- Hangs a push solenoid under the lower edge of an upright plate. 60 a year.
- Datum: the plate's rear face, midway between the two M6 screws that hold the bracket there, at x ±36.75. z up, y to the rear. The plate's lower edge is at z −19.
- Solenoid: flat base, 86 mm along x and 50 mm along y, its top face at z −23.5. M6 bolts at x ±34, y 19 and 49. Its axis is at z −52.
- Two coil leads come up through a 7 mm grommet at x −15, y 16.5, to a terminal block on one M3 screw at x −30, y 34.
- Washers slide up and down the plate's rear face above the bracket, whose upper edge must stop them at z 6.5. Another bracket's face is at x 46.
- The solenoid kicks back toward the plate with up to 140 N.

An upright face and a level one, square to each other, are what stock angle already is. A 90 mm length of 60 × 30 × 5 mm 6061 angle needs only sawing, drilling in a jig, tapping one hole and anodising, and it spans the solenoid's base while staying 1 mm clear of the bracket beside it.

The kick tries to turn the angle about the plate's lower edge, 19 mm below the screws. The two screws together take 140 × (52 − 19) / 19 = 243 N, and the upright leg sees about 12 MPa at that edge. 6061-T6 yields at about 240 MPa, so 5 mm is strong enough.

The 30 mm leg ends at z 6.5, where its edge is the washers' lower stop. The 60 mm leg leaves nearly 8 mm of metal beyond the rear bolt holes. The terminal block sits on the same leg, on a tapped M3 hole, so the coil's leads stay short.

The part in OpenSCAD (millimetres):

```openscad
/*
Solenoid bracket.

The origin is the heel of the angle: on the plate's rear face, 23.5 mm below the brief's datum.
The sizes below count y from the plate's front face, SHEET ahead of that datum, and z from 62 mm above it.
*/

$fn = 96;
eps = 0.01;

CLEAR_6 = 6.6;  // M6 clearance hole
SHEET = 5;
BOLT_SQUARE = 73.5;  // between the two screws that hold the bracket to the plate
BOLT_X = BOLT_SQUARE / 2;
SLOT_BOTTOM = -62;  // height of those two screws, which sit in the lower ends of two upright slots in the plate
SOLENOID_Z = -114;
SOLENOID_D = 51;
BASE_T = 3;
BASE_BOLT_X = 34;
BASE_BOLT_Y = [24, 54];
COIL_LEAD_X = -15;
COIL_LEAD_Y = 21.5;
COIL_LEAD_HOLE = 7;
ANGLE_W = 60;
ANGLE_H = 30;
ANGLE_T = 5;
ANGLE_L = 90;
ANGLE_BOTTOM = SOLENOID_Z + SOLENOID_D / 2 + BASE_T;
TERMINAL_X = -30;
TERMINAL_Y = 39;

BASE_HOLES = [for (y = BASE_BOLT_Y, s = [-1, 1]) [s * BASE_BOLT_X, y]];
BRACKET_SCREW_Z = SLOT_BOTTOM - ANGLE_BOTTOM;

// Round holes, from z0 to z1.
module bore(d, z0, z1, at = [[0, 0]]) {
    for (p = at)
        translate([p[0], p[1], z0 - eps])
            cylinder(d = d, h = z1 - z0 + 2 * eps);
}

module bracket() {
    difference() {
        rotate([90, 0, 90])
            linear_extrude(ANGLE_L, center = true) {
                square([ANGLE_W, ANGLE_T]);
                square([ANGLE_T, ANGLE_H]);
            }
        bore(CLEAR_6, 0, ANGLE_T, [for (p = BASE_HOLES) [p[0], p[1] - SHEET]]);
        bore(COIL_LEAD_HOLE, 0, ANGLE_T, [[COIL_LEAD_X, COIL_LEAD_Y - SHEET]]);
        bore(3, 0, ANGLE_T, [[TERMINAL_X, TERMINAL_Y - SHEET]]);  // M3
        for (x = [-BOLT_X, BOLT_X])
            translate([x, 0, BRACKET_SCREW_Z])
                rotate([-90, 0, 0])
                    bore(CLEAR_6, 0, ANGLE_T);
    }
}

bracket();
```
